The frame above a long brick clamp has two side bars with three identical bars across them. This note is for the cross bars, 36 a year.

The side bars are slotted aluminium, 90 mm high, with 470 mm between their inner faces. Their 10 mm slots lie 22.5 mm above and below mid-height. Top and underside of the frame must be level throughout.

The lifting mast's foot plate sits on the front and rear bars, held by M8 screws 5 and 125 mm to the left of the middle. Under the middle bar runs a 24 mm wide guide rail along its full length. Under the rear bar sits a pivot with two M8 screws, 60 mm apart, which can push along the bar with 2.9 kN.

Front and rear bars each carry about 550 N of hanging weight. Keep it light: the mast lifts it.

One bar has to accept a plate above, a rail or a pivot below, and brackets at its ends. Slotted profile does all of this without drilling. It is 6063-T6, 90 x 45 mm, stood on edge.

On edge it matches the 90 mm side bars, so top and underside are level. Each narrow face has one slot in its middle: the upper takes the foot plate's screws, the lower the rail or the pivot. The two slots in each broad face line up with those of the side bars, so corner brackets can sit 45 mm apart in height.

The hanging weight bends it with 275 N x 240 mm = 66 Nm at most, about its stiffer axis. The bar is sawn square to 470 mm. Its ends butt on the side bars and are covered by them, so they are left as sawn.

The part in FreeCAD (millimetres):

```python
"""Head cross bar, drawn standing on its left end: z runs along the bar to the right, x points up in the frame."""

import FreeCAD as App
import Part
from FreeCAD import Vector

Z = Vector(0, 0, 1)
BOTH = (-1, 1)
CROSS_BAR_L = 470

cell, nx, ny = 45, 2, 1
mouth, lip, chamber, straight, depth, core, wall = 10, 4.5, 20, 7.5, 12.5, 10.2, 2.2
w, h, floor = nx * cell, ny * cell, chamber / 2 - (depth - straight)
xs = (-cell / 2, cell / 2)


def symmetric_prism(half):
    """Bar-long prism whose section is the half outline and its mirror image across x = 0."""
    points = half + [(-x, y) for x, y in half[::-1]]
    outline = Part.makePolygon([Vector(x, y, 0) for x, y in points + points[:1]])
    return Part.Face(outline).extrude(Z * CROSS_BAR_L)


bar = Part.makeBox(w, h, CROSS_BAR_L, Vector(-w / 2, -h / 2, 0))
bar = bar.makeFillet(2, [e for e in bar.Edges if abs(e.Length - CROSS_BAR_L) < 1e-6])

half = [(floor, -depth), (chamber / 2, -straight), (chamber / 2, -lip), (mouth / 2, -lip), (mouth / 2, 1)]
slot = symmetric_prism(half)
slots = [App.Placement(Vector(x, s * h / 2, 0), App.Rotation(Z, 90 - 90 * s)) for x in xs for s in BOTH]
slots += [App.Placement(Vector(s * w / 2, 0, 0), App.Rotation(Z, -90 * s)) for s in BOTH]
cuts = [slot.transformed(place.toMatrix()) for place in slots]

cuts += [Part.makeCylinder(core / 2, CROSS_BAR_L, Vector(x, 0, 0)) for x in xs]

void, corner = cell - chamber - 2 * wall, (cell - chamber) / 2 - 2 * wall
for sx in BOTH:
    for sy in BOTH:
        x = sx * (w - 2 * wall - corner) / 2
        y = sy * (h - 2 * wall - corner) / 2
        cuts.append(Part.makeBox(corner, corner, CROSS_BAR_L, Vector(x - corner / 2, y - corner / 2, 0)))

wide, shoulder = (cell - core) / 2 - 1.4 * wall, h / 2 - straight - wall / 2
hollow = [(wide, shoulder - wide + void / 2), (void / 2, shoulder), (void / 2, h / 2 - wall)]
hollow = [(x, -y) for x, y in hollow[::-1]] + hollow
cuts.append(symmetric_prism(hollow))

result = bar.cut(cuts)
Part.show(result)
```
